Long clarinet keys turn on a point at each end, with nothing running through them. Distances are from the middle of the post that holds the point, toward the key.

- The post is a 4.4 mm ball, tapped M2 × 0.4 right through and faced flat at 1.7 mm. On one of the nine, the far side is faced at 1.7 mm too.
- The key's shaft begins at 1.75 mm. Its end has a 90-degree countersink, 2.1 mm across at the mouth, leading to a 1.2 mm hole 3 mm deep.
- It must take up the key's play when adjusted from outside with a small screwdriver, and nothing may stand more than 0.1 mm out of the ball.
- Side load is up to 7 N, with the key turning through as much as 21 degrees at each note.
- Sweat and damp reach it.
- Nine go into each instrument: 36,000 a year.

A hard-wearing point that resists sweat, at 36,000 a year, suits stainless steel 304, cold-headed from wire and thread-rolled, which wastes nothing and hardens the surface.

The screw has no head. It is M2 from its slotted end to its cone, and its slot, 0.4 mm wide and 0.5 mm deep, ends 1.75 mm behind the post's middle. At 2 mm its rim would be level with the round balls to 0.04 mm, but on the post that is faced on both sides it would stand 2 − 1.7 = 0.3 mm out of the flat, and only 0.1 mm is allowed. At 1.75 mm it stands 0.05 mm out of that flat and lies 0.21 mm inside the round balls, where a 1.5 mm blade still reaches the slot.

The thread runs into a 90-degree cone that matches the key's countersink. That cone is the bearing: turning the screw in closes play both endwise and sideways. Ahead of it a 1.1 mm point reaches out to 4 mm, inside the 1.2 mm hole and short of its floor, so the cone always touches first. If the cone is backed off, the point still keeps the key in place. A 7 N side load then bends the point where it leaves the cone, at worst from 1.465 mm away: 7 × 1.465 / 0.131 = 78 MPa, and 304 yields at over 200 MPa. Thread lock holds the setting.

The part in OpenSCAD (millimetres):

```openscad
// Pivot screw.

$fn = 96;

FACE_AT = 1.7;
END_PLAY = 0.1;
ROD_D = 2;
ROD_PLAY = 0.03;
ROD_PAST = 1.75;  // one post is faced at FACE_AT on this side too
PIVOT_D = 1.1;
PIVOT_REACH = 4;
PIVOT_SEAT_D = 2.1;
SLOT_W = 0.4;
SLOT_DEPTH = 0.5;
SHAFT_END = FACE_AT + END_PLAY / 2;

// From the slotted end; z = 0 is the middle of the post that carries this end.
r = ROD_D / 2;
tip = PIVOT_D / 2;
apex = SHAFT_END + (PIVOT_SEAT_D - ROD_PLAY) / 2;
profile = [
    [0, -ROD_PAST],
    [r, -ROD_PAST],
    [r, apex - r],
    [tip, apex - tip],
    [tip, PIVOT_REACH - 0.3],
    [tip - 0.3, PIVOT_REACH],
    [0, PIVOT_REACH],
];

module screw() {
    rotate_extrude() polygon(profile);
}

module slot() {
    translate([0, 0, -ROD_PAST])
        cube([2 * ROD_D, SLOT_W, 2 * SLOT_DEPTH], center = true);
}

difference() {
    screw();
    slot();
}
```
